Eight slender ties per drone, 320 a year, brace the crossbars that carry the rotors to the tubes in the middle. Each joins two M3 bolts 91.2 mm apart. At both ends it is clamped on a flat step, with 2 mm of height for it at the inner end under a spacer, and with room for an eye about 9 mm wide. A knock on the guards pulls a tie with up to 150 N; ties on the opposite side take the pull when the knock reverses.

Since the tie only has to pull, it can be thin. It is a 2 mm plate strip, 5 mm wide, with an 8 mm round eye at each end. Beside the 3.2 mm bolt hole the eye keeps (8 - 3.2) x 2 = 9.6 mm², nearly the same as the strip's 10 mm². 150 N then gives about 16 MPa on average in both. At the edge of the hole it peaks at nearly three times that, some 45 MPa, if the bolt alone takes the pull. Common phenolic laminates tear at about 60 MPa or more, so the tie holds, but the hole is its weakest spot.

Fillets of 6 mm lead from strip to eye, so that the stress does not gather in a sharp corner. The two ends are alike, and it can be fitted either way up or round.

The profile and both holes are cut from plate on the router in one set-up, many from one sheet.

The part in CadQuery (millimetres):

```python
"""Link."""

import math
import cadquery as cq

PLATE = 2
M3_PLATE = 3.2
TEE_BOLT = (-60, 19)
NOSE_BOLT = (51, 15)
COLLAR_BOLT = (18, 100)
LINK_W = 5
LINK_EYE = 8
SIDES = (1, -1)
LINKS = [(cq.Vector(x, s * y), cq.Vector(math.copysign(COLLAR_BOLT[0], x), s * COLLAR_BOLT[1])) for x, y in (TEE_BOLT, NOSE_BOLT) for s in SIDES]


def make_link():
    """Four of these brace each crossbar to the tubes in the middle."""
    length = round((LINKS[0][1] - LINKS[0][0]).Length, 1)
    eyes = [(0, 0), (length, 0)]
    return (
        cq.Workplane("XY")
        .box(length, LINK_W, PLATE, centered=(False, True, False))
        .pushPoints(eyes)
        .circle(LINK_EYE / 2)
        .extrude(PLATE)
        .edges("|Z")
        .filter(lambda e: abs(abs(e.Center().y) - LINK_W / 2) < 0.01)
        .fillet(6)
        .faces(">Z")
        .workplane(origin=(0, 0, 0))
        .pushPoints(eyes)
        .hole(M3_PLATE)
    )


result = make_link()
```
